Bearing housing for the steering pinion of a driverless truck.

Datum: top face of a 15 mm seat plate, on the pinion's axis; heights are positive upward.
- Sits in a 48 mm bore in the plate.
- Two 6905 bearings (25 x 42 x 9), placed by the pinion: the lower from -35 to -26, the upper from -8 to +1. A circlip on the pinion stands just above the upper one.
- Pinion teeth centred at -46, with up to 2.4 kN across the axis.
- A servo gearmotor stands on top: 60 mm square flange, 50 mm pilot 2.5 high, four M5 screws on a 70 circle that reach into the plate.
- A slewing ring, 165 outside, has its axis 108 away and lies from -35 to -13.
- The gears' centre distance depends on this part.
- 200 a year.

The teeth overhang the lower bearing by 15.5 mm, and the bearings are 27 apart. The lower one therefore takes 2.4 x 42.5 / 27 = 3.8 kN. It needs a stiff, round seat.

The slewing ring leaves 25.5 mm of radius. A 48 mm body clears it by 1.5 and leaves a 3 mm wall round the 42 mm bearings. C45 is stiff enough at that wall. The part is turned and bored from bar, and both seats are finish-bored. They aren't ground, as their shoulders have no relief groove for a wheel. A tool with a nose radius of 0.2 stays inside the bearings' 0.3 corners.

Between the seats a 38 mm bore leaves a shoulder for each outer ring. The seats are 0.02 over size, so the rings slide in with retaining compound and the thin wall isn't stretched. The upper seat runs on past its bearing to clear the circlip.

An 8 mm flange, milled to the servo's 60 mm square, has a 50 mm recess for its pilot. The servo's screws pass through and clamp both to the plate.

The model, in CadQuery:

```python
"""Pinion cartridge."""

import cadquery as cq

PRESS = 0.02
SEAT_Z = 274
SEAT_T = 15
SEAT_TOP = SEAT_Z + SEAT_T
SERVO_W = 60
SERVO_PILOT = 50
SERVO_PCD = 70
CARTRIDGE_D = 48
CARTRIDGE_FLANGE_R = 41
CARTRIDGE_FLANGE_T = 8
PINION_BEARING = (25, 42, 9)
PINION_BEARINGS = (254, 281)
SERVO_Z = SEAT_TOP + CARTRIDGE_FLANGE_T
CLEAR = {3: 3.4, 4: 4.5, 5: 5.5, 6: 6.6, 8: 9, 10: 11, 12: 12.5}


def turn(*profile):
    """Revolves (radius, height) points about z."""
    return cq.Workplane("XZ").polyline(profile).close().revolve(360, (0, 0), (0, 1))


def level(z):
    return cq.Workplane("XY", origin=(0, 0, z))


def make_pinion_cartridge():
    """The servo's four screws clamp its flange to the seat plate.
    Heights count from the truck's floor: the plate's top face lies at SEAT_TOP, 289."""
    (low, high), (_, outside, width) = PINION_BEARINGS, PINION_BEARING
    r, seat, pilot, shoulder = (CARTRIDGE_D - PRESS) / 2, (outside + PRESS) / 2, SERVO_PILOT / 2, outside / 2 - 2
    flange = (
        level(SEAT_TOP)
        .rect(SERVO_W, SERVO_W)
        .extrude(CARTRIDGE_FLANGE_T)
        .intersect(level(SEAT_TOP).circle(CARTRIDGE_FLANGE_R).extrude(CARTRIDGE_FLANGE_T))
        .cut(
            level(SEAT_TOP)
            .polarArray(SERVO_PCD / 2, 45, 360, 4)
            .circle(CLEAR[5] / 2)
            .extrude(CARTRIDGE_FLANGE_T)
        )
    )
    body = turn((0, low), (r - 0.5, low), (r, low + 0.5), (r, SEAT_TOP), (0, SEAT_TOP))
    bore = turn(
        (0, low), (seat + 0.5, low), (seat, low + 0.5), (seat, low + width),
        (shoulder, low + width), (shoulder, high), (seat, high),
        (seat, SERVO_Z - 3.5), (seat + 0.5, SERVO_Z - 3),
        (pilot, SERVO_Z - 3), (pilot, SERVO_Z - 0.5), (pilot + 0.5, SERVO_Z), (0, SERVO_Z),
    )
    return flange.union(body).cut(bore)


result = make_pinion_cartridge()
```
